On top of a fibre cleaver's lid is an open pocket with a sprung presser in it. This part closes the pocket, backs the spring, and is where the user's thumb shuts the lid.

Datum: on the lid's flat top, midway between its two threads; x along the lid.
- The flat runs from x = -13.5 to 12.6 and is 24.2 mm wide.
- Two M2 threads, 4.7 mm deep, at x = ±9, y = 0. Their socket heads are 3.8 mm across and 2 mm high and must lie below the thumb's surface.
- The pocket is 10.7 x 10.5 mm, centred at x = -1.1, y = -1.6.
- The spring pushes up with at most 2 N, and the presser can rise until it meets this part.
- A hand may lean on the middle with 100 N.
- It must come off for service, with no sharp edges under the thumb.
- 4,000 a year, handled with damp hands.

A flat lid over a small pocket has little to carry, so the screw heads set the thickness: 1 mm under the head, 2 mm of head and 0.6 mm of cover make 3.6 mm. With 100 N over the 10.7 mm pocket, a strip only 10 mm wide sees 268 / 21.6 = 12 MPa.

I mill it from aluminium 6061, 24 mm square so that it stays on the lid's flat, then tumble and anodise it against damp hands.

The heads sit in notches 6 mm wide that run out through the edges. A 6 mm cutter enters from the side and leaves a round end about each 2.4 mm hole, and dirt can be wiped out.

A 1.4 mm chamfer round the top takes the sharp edge away and leaves a flat 21.2 mm square for the thumb. The underside stays plain, since it seats on the lid and backs the spring.

CAD program (CadQuery, mm):

```python
"""Cap plate."""

import cadquery as cq

CAP_L = 24
CAP_T = 3.6
CAP_CHAMFER = 1.4
CAP_PITCH = 18
CAP_NOTCH = 6
CAP_FLOOR = 1

notches = (
    cq.Workplane("XY")
    .workplane(offset=CAP_FLOOR)
    .rarray(CAP_PITCH + CAP_NOTCH, 1, 2, 1)
    .slot2D(2 * CAP_NOTCH, CAP_NOTCH)
    .extrude(CAP_T)
)

holes = (
    cq.Workplane("XY")
    .rarray(CAP_PITCH, 1, 2, 1)
    .circle(1.2)
    .extrude(CAP_T)
)

cap = (
    cq.Workplane("XY")
    .box(CAP_L, CAP_L, CAP_T, centered=(True, True, False))
    .faces(">Z")
    .edges()
    .chamfer(CAP_CHAMFER)
    .cut(notches)
    .cut(holes)
)

result = cap
```
